Each half of a model glider's tailplane is foam and needs a hard root by which it fixes to the fin and comes off again; with two in each model, that is 6,000 a year. From the centre plane and the elevator's hinge line, the fin's seat ends 9 mm out, the foam starts 11 mm out and is 14 mm thick, and a 6 mm carbon joiner passes 45 mm ahead of the hinge; the seat offers a conical hole at 72 ahead, 4.04 mm wide at its mouth and 3.04 mm wide 6 mm in, and at 18 ahead a wedge 13 mm long, from 10.4 × 4.4 to 9.6 × 3.8 mm, with an upright M3 thread 17 mm out. The elevator's coupling, up to 7 mm across, turns on the hinge line, and full elevator twists the half about the joiner with some 0.24 N m.

The joiner takes the bending. This rib has to stop the twist and the pull outward, and the fit must stay free of play, so I mould it in nylon.

A 2 mm plate with the root's outline closes the foam and stops 4.5 mm ahead of the hinge line, clear of the coupler. A conical peg, 6 mm long, enters the seat's hole, and a slot takes the wedge with 0.04 mm of play in its thickness. They stand 54 mm apart, so the twist loads them with only 0.24 / 0.054 = 4.4 N.

Round the slot is a boss, 14 × 11 mm and 12 mm long. It leaves 3.3 mm of nylon above the wedge's root, and an M3 screw through it clamps the rib on the wedge. The joiner can thus stay undrilled.

A second boss, 8 mm long, guides the joiner. Its hole is tightest at the plate, 6.15 mm, and widens both ways for draft. The rib is symmetrical top to bottom, so it fits either side.

The model, in build123d:

```python
"""Tail rib."""

import math
from bisect import bisect
from build123d import *

EDGE_T = 3  # trailing edges
TAIL = [(0, -86, 67, 14, 0), (11, -84, 67, 14, 0), (40, -79, 66, 12.5, 0), (95, -70, 65, 10, 0), (250, -42, 60, 7, 0), (285, -26, 58, 6, 0), (299, -4, 56, 5, 0), (305, 20, 50, 3.5, 0)]
SEAT_X, SEAT_T, TAIL_RIB_T, TAIL_ROOT_X = 6.5, 2.5, 2, 11
JOINER_Y = -45
JOINER_D = 6
TAIL_PEG_Y, TAIL_PEG, TAIL_PEG_L = -72, (4, 3), 6  # a cone; with the seat's wedge it holds the incidence
TAIL_BOSS = (10, 13, 8)  # width, height and length of the rib's boss round the joiner
WEDGE_Y, WEDGE_L, WEDGE = -18, 13, ((10.4, 4.4), (9.6, 3.8))  # width and thickness at root and tip; the tail screw clamps the rib on it
WEDGE_BOSS, TAIL_SCREW_X, SEAT_PLAY = (14, 11, 12), 17, 0.04
SOCKET_D = 7


def tan(degrees):
    return math.tan(math.radians(degrees))


def row_at(rows, x):
    """The row at x, on curves that pass through the given rows and never overshoot them."""
    rates = [[(v - u) / (b[0] - a[0]) for u, v in zip(a, b)] for a, b in zip(rows, rows[1:])]
    slopes = [rates[0], *([2 * p * q / (p + q) if p * q > 0 else 0 for p, q in zip(a, b)] for a, b in zip(rates, rates[1:])), rates[-1]]
    k = min(max(bisect([r[0] for r in rows], x) - 1, 0), len(rows) - 2)
    h = rows[k + 1][0] - rows[k][0]
    t = (x - rows[k][0]) / h
    return [(1 + 2 * t) * (1 - t) ** 2 * a + t * (1 - t) ** 2 * h * p + t * t * (3 - 2 * t) * b + t * t * (t - 1) * h * q
            for a, b, p, q in zip(rows[k], rows[k + 1], slopes[k], slopes[k + 1])]


def block(x0, x1, y0, y1, z0, z1):
    return Solid.make_box(x1 - x0, y1 - y0, z1 - z0, Plane((x0, y0, z0)))


def outline(points, radius=0):
    """A flat face with these corners, rounded."""
    face = Face(Wire.make_polygon(points))
    face = face if face.normal_at().Z > 0 else Face(Wire.make_polygon(points[::-1]))
    return face.fillet_2d(radius, face.vertices()) if radius else face


def rectangle(x0, x1, y0, y1, radius=0):
    return outline([(x0, y0), (x1, y0), (x1, y1), (x0, y1)], radius)


def rod(start, end, d, end_d=None):
    """A cylinder or cone from one point to another."""
    way = Vector(end) - Vector(start)
    plane = Plane(Vector(start), z_dir=way)
    return Solid.make_cone(d / 2, end_d / 2, way.length, plane) if end_d else Solid.make_cylinder(d / 2, way.length, plane)


def drilled(at, along, d, depth):
    """A drilled hole with its point."""
    r = d / 2
    section = Face(Wire.make_polygon([(0, 0, -0.5), (r, 0, -0.5), (r, 0, depth), (0, 0, depth + r / tan(59))]))
    return Plane(Vector(at), z_dir=along) * Solid.revolve(section, 360, Axis.Z)


def ordinates(row, y):
    """Underside and top of a flying surface's section at y: four-digit thickness on a mean line that ends at the hinge."""
    _, front, rear, thick, camber = row
    s, u = max((y - front) / (rear - front), 0), max(1 - y / front, 0) if front < 0 and y < 0 else 1
    half = 5 * (thick - 0.3 * EDGE_T) * (0.2969 * s ** 0.5 - 0.126 * s - 0.3516 * s ** 2 + 0.2843 * s ** 3 - 0.1036 * s ** 4) + s * EDGE_T / 2
    mean = camber * 6.75 * u * (1 - u) ** 2
    return mean - half, mean + half


def foil(rows, x, grow=0.0):
    """The section at x, grown all round."""
    _, front, rear, thick, camber = row_at(rows, x)
    row = (x, front - grow, rear + grow, thick + 1.5 * grow, camber)
    shares = [1 - math.cos(math.radians(9 * k)) for k in range(11)]
    ys = [row[1] + (row[2] - row[1]) * s for s in shares]
    lower = [Vector(x, y, ordinates(row, y)[0] - grow * s / 2) for y, s in zip(ys, shares)]
    upper = [Vector(x, y, ordinates(row, y)[1] + grow * s / 2) for y, s in zip(ys, shares)]
    curve = Edge.make_spline(lower[:0:-1] + upper, parameters=list(range(21)))
    return Wire([curve, Edge.make_line(upper[-1], lower[-1])])


def plate_of(rows, x, start, end):
    """A flat plate with the outline of the section at x."""
    return Solid.extrude(Pos(start - x, 0, 0) * Face(foil(rows, x)), (end - start, 0, 0))


def tail_plate(start, end):
    """The tailplane's root section ahead of the coupler."""
    return plate_of(TAIL, TAIL_ROOT_X, start, end) - block(start - 1, end + 1, -SOCKET_D / 2 - 1, 100, -20, 20)


def tail_peg(play=0.0):
    """The rib's cone, or with play its seat, which runs through."""
    (root, tip), x, length = TAIL_PEG, SEAT_X + SEAT_T, SEAT_X + SEAT_T if play else TAIL_PEG_L
    return rod((x, TAIL_PEG_Y, 0), (x - length, TAIL_PEG_Y, 0), root + play, root + play + (tip - root) * length / TAIL_PEG_L)


def tail_wedge(play=0.0):
    """The seat's wedge, or with play its slot in the rib, which runs through."""
    share = 1.2 if play else 1
    tip = [a + (b - a) * share for a, b in zip(*WEDGE)]
    return Solid.make_loft([Plane.YZ.offset(SEAT_X + SEAT_T + x) * Pos(WEDGE_Y, 0) * rectangle(-(w + 5 * play) / 2, (w + 5 * play) / 2, -(t + play) / 2, (t + play) / 2, 0.8).outer_wire()
                            for x, (w, t) in ((0, WEDGE[0]), (WEDGE_L * share, tip))], ruled=True)


TAIL_RIB_BOSSES = [(JOINER_Y, TAIL_BOSS), (WEDGE_Y, WEDGE_BOSS)]
TAIL_RIB_HOLES = [((TAIL_SCREW_X, WEDGE_Y, WEDGE_BOSS[1] / 2), (0, 0, -1), 3.2, WEDGE_BOSS[1] + 1)]
holes = True

inner = TAIL_ROOT_X - TAIL_RIB_T
with BuildPart() as rib:
    add(tail_plate(inner, TAIL_ROOT_X))
    for y, (width, height, length) in TAIL_RIB_BOSSES:
        with BuildSketch(Plane.YZ.offset(TAIL_ROOT_X)):
            with Locations((y, 0)):
                RectangleRounded(width, height, 3.5)
        extrude(amount=length, taper=0.6)
    add(tail_peg())
    add(tail_wedge(SEAT_PLAY), mode=Mode.SUBTRACT)
    add([rod((TAIL_ROOT_X, JOINER_Y, 0), (x, JOINER_Y, 0), JOINER_D + 0.15, JOINER_D + 0.45) for x in (inner, TAIL_ROOT_X + TAIL_BOSS[2])], mode=Mode.SUBTRACT)
    if holes:
        add([drilled(*hole) for hole in TAIL_RIB_HOLES], mode=Mode.SUBTRACT)

result = rib.part
```
